Please design the front closure of a knife spindle's housing. It keeps wash water out and holds the front bearing in place.

The housing is a tube, 65 mm outside, with a 55 mm bore. The bearing, 35 x 55 x 10, lies 18 mm deep in it, and only its outer ring may be touched. Through the middle runs a 40 mm shaft at 1,500 rpm, sealed by a bought ring of 40 x 52 x 7. A collar on the shaft turns 21 mm in front of the housing's end. Two M5 set screws come through the housing's wall, 8 mm behind its end.

A blade holder slides past 34 mm above the axis. The cutting thrust goes into the housing, so you only see the drag as the knife is drawn out. Jets and hosing reach it at up to 60 °C, beside food. 20 a year.

A turned piece of black acetal does this: it can't rust, it is safe beside food, and the load is only drag.

A spigot of 54.9 mm, 18 mm long, reaches down to the bearing. Its bore of 46 mm is wide enough to press on the outer ring alone and clears the shaft by 3 mm. An O-ring of 1.5 mm cord lies in a 52.6 mm groove near the inner end, squeezed by 20 %. It is behind the set screws, so water that creeps in past them stops there too.

In front, the cap is 65 mm across, flush with the housing and 1.5 mm below the sliding holder. It is 20 mm long, which leaves a 1 mm gap to the turning collar. The shaft seal's seat is 51.8 mm, tighter than it would be in steel, because acetal grows by about 0.2 mm at 60 °C.

The spigot has seats for the two set screws, which alone keep the cap in. On a smooth spigot they would hold only by their pressure, and acetal creeps away from that, so the drag could push the cap forward, along with the shaft and the bearing. The next cut would push these two back without the cap: the bearing would then be loose, and once the cap had moved 1 mm, the turning collar would rub on it. The seats are two holes, opposite each other and 8 mm behind the housing's end, 4.2 mm wide and 2.5 mm deep at the drill's point. That leaves 1.95 mm of the spigot's wall, so no water gets through it to the bearing. The screws must be M5 x 6 with cone points, locked with compound: the points reach more than 1 mm into the seats, and hold the cap even when their pressure has gone.

CAD program (build123d, mm):

```python
"""Nose cap. z runs forward along the shaft's axis; the housing's end is at z = 268, and the bearing's front face at z = 250."""

from collections import namedtuple
from build123d import *

X = Vector(1, 0, 0)
Z = Vector(0, 0, 1)
HANGING = (Align.CENTER, Align.CENTER, Align.MAX)


def level(z, x=0, y=0, way=1):
    return Plane((x, y, z), x_dir=X, z_dir=Z * way)


LEAD_IN = 0.5
Bearing = namedtuple("Bearing", "bore outer width")
B6907 = Bearing(35, 55, 10)
BODY_D = 65
BODY_X = (13, 268)
FRONT_BEARING_X = 240
NOSE_END = 288
NOSE_GROOVE_X = (252, 254.2)
NOSE_GROOVE_D = 52.6
NOSE_SCREW = 260
NOSE_SCREW_SEAT = (4.2, 2.5)  # width, and depth at the drill's point
SPINDLE_D = 40
SPINDLE_SEAL = Bearing(SPINDLE_D, 52, 7)


def holes(plane, points, d, depth):
    """Holes that go into the piece from a plane."""
    with Locations(*(plane * Pos(*p) for p in points)):
        Cylinder(d / 2, depth, align=HANGING, mode=Mode.SUBTRACT)


def bore(plane, d, depth, lead_in=LEAD_IN):
    """A seat at the plane's origin, with its lead-in."""
    holes(plane, [(0, 0)], d, depth)
    with Locations(plane.location):
        Cone(d / 2, d / 2 + lead_in, lead_in, align=HANGING, mode=Mode.SUBTRACT)


def spin(profile, plane=Plane.XY, mode=Mode.ADD, rounded=0):
    """Revolves a profile of (radius, height) about the plane's normal."""
    with BuildSketch(Plane(plane.origin, x_dir=plane.x_dir, z_dir=-plane.y_dir)) as section:
        Polygon(*profile, align=None)
        if rounded:
            fillet([v for v in section.vertices() if v.X > 0], rounded)
    revolve(section.sketch, Axis(plane.origin, plane.z_dir), mode=mode)


x0, x1, r = FRONT_BEARING_X + B6907.width, BODY_X[1], (B6907.outer - 0.1) / 2
with BuildPart() as part:
    groove = zip((r, NOSE_GROOVE_D / 2, NOSE_GROOVE_D / 2, r), sorted(2 * NOSE_GROOVE_X))
    spin([(23, x0), (r - 0.5, x0), (r, x0 + 0.5), *groove, (r, x1), (BODY_D / 2, x1), (BODY_D / 2, NOSE_END - 3), (BODY_D / 2 - 3, NOSE_END), (23, NOSE_END)])
    bore(level(NOSE_END), SPINDLE_SEAL.outer - 0.2, SPINDLE_SEAL.width)  # tighter than in steel, as acetal grows with the heat
    d, depth = NOSE_SCREW_SEAT
    for way in (1, -1):  # blind seats for the set screws' cone points, which keep the cap in
        spin([(0, -depth), (d / 2, 0.3 * d - depth), (d / 2, 1), (0, 1)], Plane((way * r, 0, NOSE_SCREW), x_dir=Z, z_dir=X * way), Mode.SUBTRACT)

result = part.part
```
